Inside the copolyester water tank of a robot mop, this piece stands over the outlet, keeps out flakes wider than about 1.5 mm and backs up the outlet valve's spring. Measured from the tank's floor on the outlet's axis, it sits in a collar with a 17.1 mm bore and 2.4 mm height over a 6 mm outlet; the valve's head, 9 mm across, moves between 1.3 and 4.2 mm up, and its spring, 6.5 mm across, needs a seat at 12 mm and pushes with up to 2.4 N. It stays under water for the product's life, must leave no more than 3 mm of water in the tank, and is needed 20,000 times a year.

I make it a cage with small square windows. The roof's underside lies 12 mm up, as the spring asks, and is 1.2 mm thick. The foot is 17 mm across and is glued into the collar, so the cage is copolyester like the tank.

The wall is 1.2 mm thick, and its bore of 10.8 to 11.6 mm clears the 9 mm valve head. Twenty windows, 1 mm wide and 1 mm high, stand in a row on top of the 2.4 mm foot, so that depth of water stays behind, within the 3 mm allowed. Twelve more of that size pierce the roof outside the spring, and let the air out as the tank fills. The wall's windows give about 20 mm² against 28 mm² in the outlet, but the water line below it narrows to a 1.2 mm bore, or 1.1 mm², so most of them can clog before the flow suffers.

The windows are small both ways because flakes are thin. Slots up the whole wall would give about 135 mm², but at 1.1 mm wide and 9.6 mm high they stop a flake only by its thickness: one under 1.1 mm thick slips through edge-on even if it is 9 mm wide. A window is 1.4 mm from corner to corner, so a flake wider than 1.5 mm stays out whichever way it turns.

Because the wall's windows run on down through the inside of the foot, blades on the mould's core form them from below, and close against the outer half along the wall's 2° slope. Pins form those in the roof, so all of it is a straight pull, with no slides.

CAD program (build123d, mm):

```python
"""Strainer. A cage with small windows that seats the valve's spring; z = 0 is the tank's floor."""

from math import radians, tan
from build123d import *

THIN = 2
DRAFT = 0.6
TANK_Z = 72.5
TANK_FLOOR = TANK_Z + THIN
CAGE_D = 17
CAGE_Z = TANK_FLOOR + 12


def oblong(w, h, x=0, y=0):
    return [(x + w / 2, y - h / 2), (x + w / 2, y + h / 2), (x - w / 2, y + h / 2), (x - w / 2, y - h / 2)]


def web(w, h, root, end, at=(0, 0), turn=0):
    """A drafted rib, w by h at its free end."""
    grow = 2 * abs(end - root) * tan(radians(DRAFT))
    wires = [Wire.make_polygon([(x, y, z) for x, y in oblong(w + g, h + g)]) for z, g in sorted([(root, grow), (end, 0)])]
    return Pos(*at) * Rot(0, 0, turn) * Solid.make_loft(wires, ruled=True)


def strainer_windows(low=-1):
    """Small both ways, so that no flake slips through edge-on: a row in the wall, 1 high above the foot and open below, and a ring in the roof."""
    wall = [Rot(0, 0, turn) * web(2, 1, low, 3.4, (CAGE_D / 2 - 2.4, 0)) for turn in range(0, 360, 18)]
    return wall + [Rot(0, 0, turn) * web(1, 1, CAGE_Z - TANK_FLOOR + 2, CAGE_Z - TANK_FLOOR - 1, (CAGE_D / 2 - 3.8, 0)) for turn in range(0, 360, 30)]


roof, r = CAGE_Z - TANK_FLOOR, CAGE_D / 2
with BuildPart() as cage:
    with BuildSketch(Plane.XZ):
        Polygon((r - 2.7, 0), (r - 0.3, 0), (r, 0.4), (r, 2.4), (r - 1.5, 2.4), (r - 1.9, roof + 1.2), (0, roof + 1.2), (0, roof), (r - 3.1, roof), align=None)
    revolve(axis=Axis.Z)
    add(strainer_windows(), mode=Mode.SUBTRACT)

result = cage.part
```
